Twelve separate teeth form the stator of a 750 W servo motor, and each is a pack, 44.8 mm long, of 128 of these sheets; 92 million sheets are needed a year. Seen from the motor's axis, a tooth fills 30 degrees between a 47.6 mm bore, 0.5 mm off the rotor, and a 75 mm frame bore that is shrunk on by 0.04 mm; it carries a coil between 25.1 and 33 mm radius, takes two 1.05 mm locating pegs of an end insulator at 34.9 mm out and 4.8 mm either side of its centre line, and clears a 3 mm pin that stands in from the frame to 36 mm radius. It carries 0.37 mWb, alternating at up to 500 Hz, and locks sideways to its neighbours.

At 500 Hz eddy currents matter, so the sheet is thin electrical steel, M270-35A at 0.35 mm.

The tooth is 6.2 mm wide: 0.37 mWb over 6.2 x 44.8 mm is 1.3 T. Each side of the yoke carries half of that. It is about 3.1 mm deep at the joint and 2.8 mm beside the peg holes, where it reaches 1.5 T. The tip widens to 10 mm to gather the magnets' flux and leaves a slot opening of about 2.4 mm.

One edge has a rib of 0.7 mm radius and the other a groove 0.03 mm larger, so the teeth slide together endwise. A groove in the back, 3.1 mm wide with its floor at 35.9 mm, takes the frame's pin, and the winder holds the tooth by it.

At this number nobody should stack sheets by hand. Two half-sheared pegs, 1.5 mm across and 0.2 mm high, press each sheet into the last inside the stamping die.

The model, in build123d:

```python
"""Stator lamination."""

import math
from build123d import *

SIDE = 80
SLIP = 0.03
SHRUNK = 0.04  # of the frame on the stator, over retaining adhesive
STANDING = (Align.CENTER, Align.CENTER, Align.MIN)
TEETH = 12
STATOR_OD, STATOR_BORE = 75, 47.6  # the front bearing passes the bore
SHEET = 0.35
TOOTH_W, YOKE_X, NECK_X, SLOT_R = 6.2, 33.2, 24.8, 0.5
TIP_W, TIP_SLOPE = 10, 25
JOINT_R, JOINT_RIB = 36, 0.7  # rib and groove between neighbours
BACK_X, BACK_W = 35.9, 3.1  # a groove in each yoke's back: the winder holds the tooth by it, and one takes the stator pin
LOCK_D, LOCK_H, LOCK_GRIP, TOOTH_LOCKS = 1.5, 0.2, 0.02, [(27, 0), (30.3, 0)]  # half-sheared pegs, by which the die presses the sheets into packs
PEG_X = 34.9
PEG_Y = 4.8
PEG_D = 1.2


def tan(degrees):
    return math.tan(math.radians(degrees))


def polar(r, degrees):
    return r * math.cos(math.radians(degrees)), r * math.sin(math.radians(degrees))


def outline_of(points):
    """A flat outline through (x, y) or (x, y, corner radius)."""
    with BuildSketch() as outline:
        Polygon(*[p[:2] for p in points], align=None)
        for x, y, r in (p for p in points if len(p) == 3):
            fillet(outline.vertices().sort_by_distance((x, y, 0))[0], r)
    face = outline.face()
    return face if face.normal_at().Z > 0 else -face


PEGS = [(PEG_X, PEG_Y), (PEG_X, -PEG_Y)]
TIP_X = NECK_X - (TIP_W - TOOTH_W) / 2 * tan(TIP_SLOPE)


def slot_outline():
    """Half a slot, beside the tooth that lies along x."""
    return [(20, TIP_W / 2), (TIP_X, TIP_W / 2, 0.25), (NECK_X, TOOTH_W / 2, SLOT_R), (YOKE_X, TOOTH_W / 2, SLOT_R), (YOKE_X, 12), (20, 12)]


def back_groove():
    return outline_of([(BACK_X, -BACK_W / 2, 0.2), (SIDE / 2, -BACK_W / 2), (SIDE / 2, BACK_W / 2), (BACK_X, BACK_W / 2, 0.2)])


half = 180 / TEETH
with BuildPart() as lamination:
    with BuildSketch():
        Circle((STATOR_OD + SHRUNK) / 2)
        Circle(STATOR_BORE / 2, mode=Mode.SUBTRACT)
        Polygon((0, 0), polar(STATOR_OD, -half), polar(STATOR_OD, half), align=None, mode=Mode.INTERSECT)
        add([outline_of(slot_outline()), outline_of([(p[0], -p[1], *p[2:]) for p in slot_outline()]), back_groove()], mode=Mode.SUBTRACT)
        with Locations(polar(JOINT_R, half)):
            Circle(JOINT_RIB)
        with Locations(polar(JOINT_R, -half)):
            Circle(JOINT_RIB + SLIP, mode=Mode.SUBTRACT)
        with Locations(*PEGS):
            Circle(PEG_D / 2, mode=Mode.SUBTRACT)
    extrude(amount=SHEET)
    with Locations(*TOOTH_LOCKS):  # a pack's first sheet is pierced here, which parts it from the last pack
        Cylinder(LOCK_D / 2, SHEET + LOCK_H, align=STANDING)
        Cylinder((LOCK_D - LOCK_GRIP) / 2, LOCK_H, align=STANDING, mode=Mode.SUBTRACT)

result = lamination.part
```
